Each foot of our small biped has a servo lying across it that rolls the ankle. Please design the piece that ties this servo to the sole; twenty a year, left and right.

Measure z up from the sole's top face, y toward the heel from the ankle pitch axis, x sideways from the sole's middle. Four M3 studs rise from the sole at x ±12, y -14 and 3, under nuts 2.4 mm high. The sole is flat out to x ±20.1, where its side rims start to bend up.

The servo's bottom face stands upright at y -22 and its output points to the heel. The case is 41 mm long in x, centred, 21 high and 33 deep. Its axis is at z 14.8, and at x 10 on one foot, -10 on the other. The bottom has M2 threads on 35 by 15 mm, centred on x 0, z 14.8; on the axis an idler disc turns on it, with an 8 mm spigot and, from 1.5 mm in front of the face, a 16.6 mm hub. Round the output a 14 mm boss stands 2 mm out of the case's heel face.

The ankle can load the piece with 0.85 N m, in roll or in pitch.

The servo offers threads only on its upright bottom face, so the piece is an angle: a base on the studs and a wall at y -22. It is 1.2 mm 5052-H32, laser cut, bent, tumbled and anodised.

In pitch the angle takes the whole 0.85 N m. Beside two stud holes 33.2 mm of its width is left: 850 / (33.2 x 1.2² / 6) = 107 MPa, against a yield of 193. In roll the four case screws, 19 mm from their centre, take 11 N each.

The screw pattern is symmetrical, but the axis isn't. Two slots, 9 mm wide and open at the top, stand at x ±10; either takes the spigot, so one piece fits both feet. The wall leaves 0.3 mm to the turning hub, so it can't be made of thicker sheet.

A lip 7.5 mm high and 22 wide stiffens the base's heel edge, and leaves 0.4 mm to the case and 0.3 mm to the boss above it. The holes for the studs are 3.4 mm.

The part in FreeCAD (millimetres):

```python
"""Foot bracket. The ankle roll servo is screwed to its wall, and a lip stiffens the far edge; either slot takes the pivot, for the left or the right foot."""

import math

import FreeCAD as App
import Part
from FreeCAD import Vector

SHEET = 1.2
BEND_R = SHEET  # every inside radius is one thickness
M2_CLEAR = 2.2
M3_CLEAR = 3.4
SQUARE = 8
SERVO_L = 41
SERVO_W = 21
SERVO_NOSE = SERVO_W / 2
SERVO_MID = SERVO_L / 2 - SERVO_NOSE
GEAR_TOP = 33
CASE_PITCH = (35, 15)
PIVOT_HOLE = 9
ROWS = (10, 10 + SQUARE, 10 + 2 * SQUARE)  # these give HIGH_SEAT, from the ankle pitch axis forward to the servo's bottom
HIGH_SEAT = ROWS[1] + SQUARE / 2
SERVO_ROOM = 0.4  # between the servo's case and the lip
ANKLE_HEIGHT = 16
FOOT_BRACKET_W, LIP_W, LIP_H = 40, 22, 7.5
STUD_PITCH = (24, 17)
SETBACK = BEND_R + SHEET  # from the outside of a square corner to where its bend starts


def grid(dx, dy, x=0, y=0):
    """The four corners of a screw pattern."""
    return [(x + a * dx / 2, y + b * dy / 2) for a in (1, -1) for b in (1, -1)]


def fold(y, out, width, height):
    """A bend and the flange beyond it, up to height, with its top corners rounded. The bend starts at y; out is 1 towards +y, -1 towards -y."""
    def at(dy, z):
        return Vector(-width / 2, y + out * dy, z)

    def bend(radius):
        mid = radius * math.sqrt(0.5)
        return Part.Arc(at(0, SETBACK - radius), at(mid, SETBACK - mid), at(radius, SETBACK)).toShape()

    section = Part.Wire([
        bend(SETBACK),
        Part.makeLine(at(SETBACK, SETBACK), at(SETBACK, height)),
        Part.makeLine(at(SETBACK, height), at(BEND_R, height)),
        Part.makeLine(at(BEND_R, height), at(BEND_R, SETBACK)),
        bend(BEND_R),
        Part.makeLine(at(0, SHEET), at(0, 0)),
    ])
    flange = Part.Face(section).extrude(Vector(width, 0, 0))
    corners = [e for e in flange.Edges
               if abs(e.CenterOfMass.z - height) < 0.001 and abs(e.CenterOfMass.x) > width / 2 - 0.001]
    return flange.makeFillet(1, corners)


def pivot_slot(x, y, z):
    """A slot through the wall, round about the pivot and open at the top."""
    r = PIVOT_HOLE / 2
    left, right = Vector(x - r, y, z), Vector(x + r, y, z)
    up = Vector(0, 0, SERVO_W)
    outline = Part.Wire([
        Part.Arc(left, Vector(x, y, z - r), right).toShape(),
        Part.makeLine(right, right + up),
        Part.makeLine(right + up, left + up),
        Part.makeLine(left + up, left),
    ])
    return Part.Face(outline).extrude(Vector(0, SETBACK, 0))


FOOT_STUDS = grid(*STUD_PITCH, 0, GEAR_TOP / 2 - HIGH_SEAT)

front, rear = BEND_R - HIGH_SEAT, GEAR_TOP + SERVO_ROOM - BEND_R - HIGH_SEAT
to_axis = ANKLE_HEIGHT - SHEET  # from the underside of the base

base = Part.makeBox(FOOT_BRACKET_W, rear - front, SHEET, Vector(-FOOT_BRACKET_W / 2, front, 0))
base = base.makeFillet(2, [e for e in base.Edges
                           if abs(e.CenterOfMass.z - SHEET / 2) < 0.001 and abs(e.CenterOfMass.y - rear) < 0.001])
wall = fold(front, -1, FOOT_BRACKET_W, to_axis + SERVO_NOSE)
lip = fold(rear, 1, LIP_W, LIP_H)
bracket = base.multiFuse([wall, lip]).removeSplitter()

outside = front - SETBACK
cuts = [Part.makeCylinder(M3_CLEAR / 2, SHEET, Vector(x, y, 0)) for x, y in FOOT_STUDS]
cuts += [pivot_slot(side * SERVO_MID, outside, to_axis) for side in (1, -1)]
cuts += [Part.makeCylinder(M2_CLEAR / 2, SETBACK, Vector(x, outside, z), Vector(0, 1, 0))
         for x, z in grid(*CASE_PITCH, 0, to_axis)]
for tool in cuts:
    bracket = bracket.cut(tool)

result = bracket.removeSplitter()
Part.show(result)
```
